A small robot's drive wheel is pressed down by coil springs under its frame plate. Each spring needs a rod that keeps it centred. The rod also ties the floor of the cage below to the frame plate.

Heights are measured down from the frame plate's underside.
- Frame plate: 4 mm steel, 5.5 mm hole on the rod's axis.
- Cage floor: 3 mm steel, upper face at 95 mm, 6.6 mm hole; 15 mm is free beneath it.
- Spring: bore 17.4 mm, upper end against the frame plate.
- The spring's lower end rides on a moving arm at 39 to 68 mm. The arm has an 18 mm hole round the rod, which shifts up to 4.7 mm sideways.
- Pull between floor and plate: up to 825 N, possibly all on one rod.
- Floor dust, and now and then a wet mop.
- 1,200 a year.

Two diameters settle this piece. At the top it must fill the spring; lower down it must stay out of the moving hole's way. The hole leaves 18 - 2 x 4.7 = 8.6 mm, so the shank is 8 mm. The upper 10 mm is a 16.7 mm spigot, with 0.7 mm of play in the spring, and a 5 mm cone leads the coils on to it.

The length between faces is 95 mm. The upper end has an M5 thread 12 mm deep for a screw through the frame plate. The lower end is an M6 stud 14 mm long, which passes the cage floor and leaves 11 mm for a nut. Its relief groove is 4.6 mm, so 825 N gives 825/16.6 = 50 MPa, which is low for this steel.

All of it is round, so it is turned from bar. Stainless 303 cuts freely and needs no coating that a rubbing spring would wear through.

The model, in CadQuery:

```python
"""Guide rod. z runs up from the shoulder that stands on the cage floor; the frame plate's underside is at z = 95.

BASE_Z (frame plate) and HANGER_Z (cage floor) are the heights of their undersides above the ground.
"""

import cadquery as cq

BASE_Z = 128
HANGER_T = 3
HANGER_Z = 30
ROD_D = 8
ROD_STUD = (6, 14)
ROD_SPIGOT = (16.7, 10)
ROD_THREAD = 12
ROD_RELIEF = (4.6, 2)
ROD_Z = HANGER_Z + HANGER_T
ROD_LENGTH = BASE_Z - ROD_Z


def half_section(*points):
    """A turned outline (diameter, z), ready to revolve about z."""
    return cq.Workplane("XZ").polyline([(d / 2, z) for d, z in points]).close()


def tapped(d, core, thread, drilled):
    """A blind tapped hole from z = 0 down, with the drill's point."""
    section = half_section((0, 0), (d, 0), (d, -thread), (core, -thread), (core, -drilled), (0, -drilled - 0.3 * core))
    return section.revolve(360, (0, 0, 0), (0, 1, 0))


ROD_TIP = [(ROD_STUD[0] - 1.4, -ROD_STUD[1]), (ROD_STUD[0], 0.7 - ROD_STUD[1])]
ROD_PROFILE = [(ROD_D, 0), (ROD_D, ROD_LENGTH - ROD_SPIGOT[1] - 5), (ROD_SPIGOT[0], ROD_LENGTH - ROD_SPIGOT[1]), (ROD_SPIGOT[0], ROD_LENGTH)]

neck, width = ROD_RELIEF
section = half_section((0, -ROD_STUD[1]), *ROD_TIP, (ROD_STUD[0], -width), (neck, -width), (neck, 0), *ROD_PROFILE, (0, ROD_LENGTH))
hole = tapped(5, 4.2, ROD_THREAD, ROD_THREAD + 3)
rod = section.revolve(360, (0, 0, 0), (0, 1, 0)).cut(hole.translate((0, 0, ROD_LENGTH)))

result = rod
```
